- Job: join a mower's upper frame rail to the track beam below and outboard of it. Four per machine, 1,600 a year.
- Datum: the rail's lower outer corner; y outboard, z up.
- Rail: 50 x 50 mm steel tube, 3 mm wall, corner radius 6, lying inboard of and above the datum.
- Beam: folded 3 mm sheet, outside bend radius 7. Its upper inner corner is at y 95, z -207, and the beam lies outboard of and below it.
- Load: 1 kN down, with 730 N along the rail from the track's push.
- Room: a deck moves up and down inboard, up to z -81. From there down, stay outboard of y -2 and within 66 mm along the rail. Behind each front leg a lug on the deck, at y 14 to 20, comes within 30 mm of the leg's middle and rises to z -49.
- Outdoors, wet, with steady vibration. Both neighbours can be welded.

The two corners lie 95 mm apart sideways and 207 mm in height, so a straight leaning tube is the shortest link. I saw it from 50 x 40 x 3 S235 tube, with the 50 mm side along the rail: that leaves 8 mm to the deck's notch at each end, and 5 mm from a front leg to the deck's lug.

The axis runs 7 mm inside each corner, so the tube straddles it and leans 27.8 degrees. Each end is notched square for its corner, with a 6 mm radius, and runs 24 mm past it. The weld then holds on two faces of rail and beam instead of one edge.

The ends are sawn level as the leg stands. Both notches are alike, so the leg fits either way up and on either side.

Between the two corners the axis runs 234 mm, and 109 mm sideways. Taken as a cantilever of that length, the plain tube, with its rounded corners, sees 1,000 x 109 / 5,690 + 730 x 234 / 6,460 = 46 MPa. The welds at the notches are the places to inspect.

The part in CadQuery (millimetres):

```python
"""Leg, drawn upright: the origin is its middle, and z its axis.

Turned 27.8 degrees about x, its top inboard, it stands with its middle at y 47.5, z -103.5 from the rail's lower outer corner.
"""

import math
import cadquery as cq

RAIL, RAIL_WALL = 50, 3
RAIL_Y, RAIL_Z = 375, 490
RAIL_OUT = RAIL_Y + RAIL / 2
RAIL_LOW = RAIL_Z - RAIL / 2
LEG_W, LEG_H, LEG_WALL = 50, 40, 3
LEG_SHIFT, LEG_EAR = 7, 24  # of the leg's axis from the corner that it straddles; how far it runs past that corner
TRACK_Y = 575
BEAM_W = 160
BEAM_TOP = 258
BEAM_IN = TRACK_Y - BEAM_W / 2
LEG_RISE, LEG_SPREAD = RAIL_LOW - BEAM_TOP, BEAM_IN - RAIL_OUT + 2 * LEG_SHIFT
LEG_ANGLE = math.degrees(math.atan2(LEG_SPREAD, LEG_RISE))
LEG_L = (LEG_RISE + 2 * LEG_EAR) / math.cos(math.radians(LEG_ANGLE))


def box_section(w, h, wall, length):
    bore = cq.Workplane("XY").box(w - 2 * wall, h - 2 * wall, length).edges("|Z").fillet(wall)
    return cq.Workplane("XY").box(w, h, length).edges("|Z").fillet(2 * wall).cut(bore)


LEG_NOTCH = (LEG_SHIFT - LEG_SPREAD / 2, LEG_RISE / 2)  # the rail's corner from the leg's middle, as the leg stands

level = (
    cq.Workplane("XY")
    .box(2 * LEG_W, 2 * LEG_L, LEG_RISE + 2 * LEG_EAR)
    .rotate((0, 0, 0), (1, 0, 0), -LEG_ANGLE)
)
notch = (
    cq.Workplane("XY")
    .box(2 * LEG_W, 2 * RAIL, RAIL)
    .edges("|X")
    .fillet(2 * RAIL_WALL)
    .translate((0, LEG_NOTCH[0] - RAIL, LEG_NOTCH[1] + RAIL / 2))
)

leg = box_section(LEG_W, LEG_H, LEG_WALL, LEG_L + 2 * LEG_H).intersect(level)
for turn in (0, 180):
    leg = leg.cut(notch.rotate((0, 0, 0), (1, 0, 0), turn - LEG_ANGLE))

result = leg
```
